Two thin refrigerant parts near a running compressor need holding so that they don't shake or chafe: a drier, 19 mm in diameter and 40 g, and elsewhere a copper capillary of 2 mm. Both run level, with their axes 38 mm above a flat painted steel floor, and both are already brazed in place when the support is fitted from the side. One design should do for both places, at 400 a year in all; it is glued to the floor and sees the warmth of the liquid line, up to about 50 °C.

The pipes are closed loops by the time this goes on, so it has to open at the side and spring shut. Rubber does that and damps the shaking too. I cut it from 10 mm EPDM sheet, a flat profile that needs no mould.

One block, 33 mm wide and 52 mm high, carries both shapes at the 38 mm height. On one side is an 18.5 mm eye for the drier, with a mouth 17 mm wide: the lips give 1 mm each as the drier goes in, then close behind it. On the other side a slit 1.5 mm wide and 7 mm deep takes the capillary. Each cradle uses one side and leaves the other empty, which costs less than keeping two parts.

Eye and slit are each 0.5 mm smaller than their pipe, so that the rubber squeezes it. An eye of 19.1 mm would leave the drier 0.1 mm of play, and in a slit just as wide as the capillary, the capillary could still shake and work its way out.

The full 33 mm width stands on the floor, giving 330 mm² for the glue.

CAD program (CadQuery, mm):

```python
"""Pipe cradle, drawn lying down: X is the height above the floor, and the pipes run along Z."""

import cadquery as cq

FLOOR = 132
CAPILLARY_D = 2
CONDENSER = cq.Vector(250, 270, FLOOR)
COLD_END = CONDENSER + cq.Vector(0, 195, 38)
SLIT_Y = 19
SQUEEZE = 0.5  # eye and slit are this much smaller than their pipes, to grip them

# pushed on after brazing: its eye takes the drier, its slit the capillary
height = COLD_END.z - FLOOR
p = cq.Workplane("XY", origin=(0, -25, -5)).box(height + 14, 33, 10, centered=False)
p = p.cut(cq.Workplane("XY", origin=(height, 0, -5)).circle((19 - SQUEEZE) / 2).extrude(10))
for width, ys in ((17, (0, 8)), (CAPILLARY_D - SQUEEZE, (-25, CAPILLARY_D / 2 - SLIT_Y))):
    p = p.cut(
        cq.Workplane("XY", origin=(height, ys[0], -5))
        .box(width, ys[1] - ys[0], 10, centered=(True, False, False))
    )

result = p
```
